- Job: the white upper housing of an eight-sided ceiling lantern. It closes the gap between the lantern and the ceiling and hides the wiring.
- Datum: centre of the ceiling face, heights measured down.
- Below it lies an octagonal steel plate, 266 mm across flats and 1.2 mm thick, with its top face at 27.8 mm. The plate's edge should not show from the side.
- Eight M4 studs come up through the plate on a 133 mm radius, at the octagon's corners. Each clamps with 1250 N through an 8 mm washer.
- An M4 earth stud comes up 123 mm from the centre, towards the middle of one side.
- An insulating pad, 220 mm across flats, lies on the plate and is fitted from above.
- Corner posts under the plate reach out to a 142 mm radius.
- Width at the ceiling: 270 to 340 mm across flats.
- Damp air; 20,000 a year.

The housing needs a moulded outside, a flat clamping face and nine holes. Die casting in A380 aluminium gives all three in one shot, and 20,000 a year carries the die. White powder coat covers it.

The wall is 2.5 mm at its thinnest. From 305 mm at the ceiling the outside steps and curves inward all the way to the lip, with 1.5 to 3 degrees of draft on the straight faces, so the die opens without slides.

Inside, a 2.5 mm flange lies on the plate and overlaps it by 19 mm a side. It stops at 228 mm across flats, which lets the pad pass with 4 mm to spare each side. The recess leaves about 1 mm round the plate. The lip ends 32 mm below the ceiling, 3 mm lower than the plate's underside, and so hides its edge; it also clears the corner posts.

The stud holes are cored at 5 mm, so M4 studs enter without drilling.

The part in FreeCAD (millimetres):

```python
"""Base. Origin: the middle of the ceiling face."""

from math import cos, radians, sin, sqrt, tan

import FreeCAD as App
import Part
from FreeCAD import Vector

SIDES, MITRE = 8, 22.5  # octagons are sized from the centre to a flat
CEILING = 160
DRAFT = 3
M4_CAST = 5
BASE_FLAT, RIM_DEPTH = 152.5, 4.5
STEP_FLAT, STEP_DEPTH = 148.8, 7.7
WAIST_FLAT, WAIST_DEPTH, COVE_R, BELLY_R = 143, 18, 14, 17
LIP_FLAT, LIP_TOP, BASE_DEPTH, LIP_WIDTH = 137.3, 29, 32, 3
BASE_WALL, RIM_LAND, FLANGE_FLAT = 2.5, 4, 114
EARTH_X = -123
PLATE_FLAT, PLATE_Z = 133, 131
PLATE_T = 1.2
PLATE_TOP = PLATE_Z + PLATE_T
FLANGE_TOP = PLATE_TOP + BASE_WALL
RIB_CIRCLE = 133


def lean(height):
    return height * tan(radians(DRAFT))


def point(x, z):
    """A point of the bar's profile, on the bar's end."""
    return Vector(x, -BASE_FLAT / 2, z)


def radius_arc(start, end, radius):
    """The short arc from start to end; it bulges to the left if radius > 0."""
    chord = end - start
    sag = abs(radius) - sqrt(radius**2 - (chord.Length / 2) ** 2)
    if radius < 0:
        sag = -sag
    left = Vector(-chord.z, 0, chord.x).normalize()
    middle = (start + end) * 0.5 + left * sag
    return Part.Arc(start, middle, end).toShape()


def long_edges(shape):
    """The edges that run the length of the bar."""
    return [e for e in shape.Edges if abs(e.CenterOfMass.y) < 1e-4]


def octagon_ring(bar):
    """A bar along Y, carried round the eight sides and mitred at the corners."""
    reach = 2 * BASE_FLAT
    half = reach * tan(radians(MITRE))
    triangle = Part.makePolygon(
        [
            Vector(0, 0, -BASE_FLAT),
            Vector(reach, -half, -BASE_FLAT),
            Vector(reach, half, -BASE_FLAT),
            Vector(0, 0, -BASE_FLAT),
        ]
    )
    wedge = Part.Face(triangle).extrude(Vector(0, 0, 2 * BASE_FLAT))
    side = bar.common(wedge)
    others = [
        side.rotated(Vector(0, 0, 0), Vector(0, 0, 1), i * 360 / SIDES)
        for i in range(1, SIDES)
    ]
    return side.multiFuse(others).removeSplitter()


recess, flange = PLATE_TOP - CEILING, FLANGE_TOP - CEILING

rim = [
    point(BASE_FLAT - RIM_LAND, 0),
    point(BASE_FLAT, 0),
    point(BASE_FLAT - lean(RIM_DEPTH) / 2, -RIM_DEPTH),
    point(STEP_FLAT, -RIM_DEPTH),
    point(STEP_FLAT - lean(STEP_DEPTH - RIM_DEPTH), -STEP_DEPTH),
]
floor = [
    point(LIP_FLAT, -LIP_TOP),
    point(LIP_FLAT - lean(BASE_DEPTH - LIP_TOP), -BASE_DEPTH),
    point(LIP_FLAT - LIP_WIDTH, -BASE_DEPTH),
    point(LIP_FLAT - LIP_WIDTH - lean(BASE_DEPTH + recess), recess),
    point(FLANGE_FLAT, recess),
    point(FLANGE_FLAT + lean(BASE_WALL), flange),
    point(LIP_FLAT - BASE_WALL / 2, flange),
]
waist = point(WAIST_FLAT, -WAIST_DEPTH)
waist_back = point(WAIST_FLAT - BASE_WALL, -WAIST_DEPTH)

profile = Part.Wire(
    Part.makePolygon(rim).Edges
    # cove and belly
    + [radius_arc(rim[-1], waist, -COVE_R), radius_arc(waist, floor[0], BELLY_R)]
    + Part.makePolygon(floor).Edges
    # back
    + [
        radius_arc(floor[-1], waist_back, -BELLY_R),
        radius_arc(waist_back, rim[0], 2 * COVE_R),
    ]
)
bar = Part.Face(profile).extrude(Vector(0, BASE_FLAT, 0))

corner = Vector(LIP_FLAT - BASE_WALL / 2, 0, flange)
bar = bar.makeFillet(
    3, [min(long_edges(bar), key=lambda e: (e.CenterOfMass - corner).Length)]
)
bar = bar.makeFillet(
    0.6,
    [
        e
        for e in long_edges(bar)
        if e.CenterOfMass.x > PLATE_FLAT
        and round(e.CenterOfMass.z, 1) in (-RIM_DEPTH, round(recess, 1), -BASE_DEPTH)
    ],
)

# for the corner posts' studs and the earth stud
stud_places = [Vector(EARTH_X, 0, recess)]
for i in range(SIDES):
    angle = radians(MITRE + i * 360 / SIDES)
    stud_places.append(
        Vector(RIB_CIRCLE * cos(angle), RIB_CIRCLE * sin(angle), recess)
    )
stud_holes = [
    Part.makeCone(
        M4_CAST / 2, M4_CAST / 2 + lean(2 * BASE_WALL), 2 * BASE_WALL, place
    )
    for place in stud_places
]

result = octagon_ring(bar).cut(stud_holes)
Part.show(result)
```
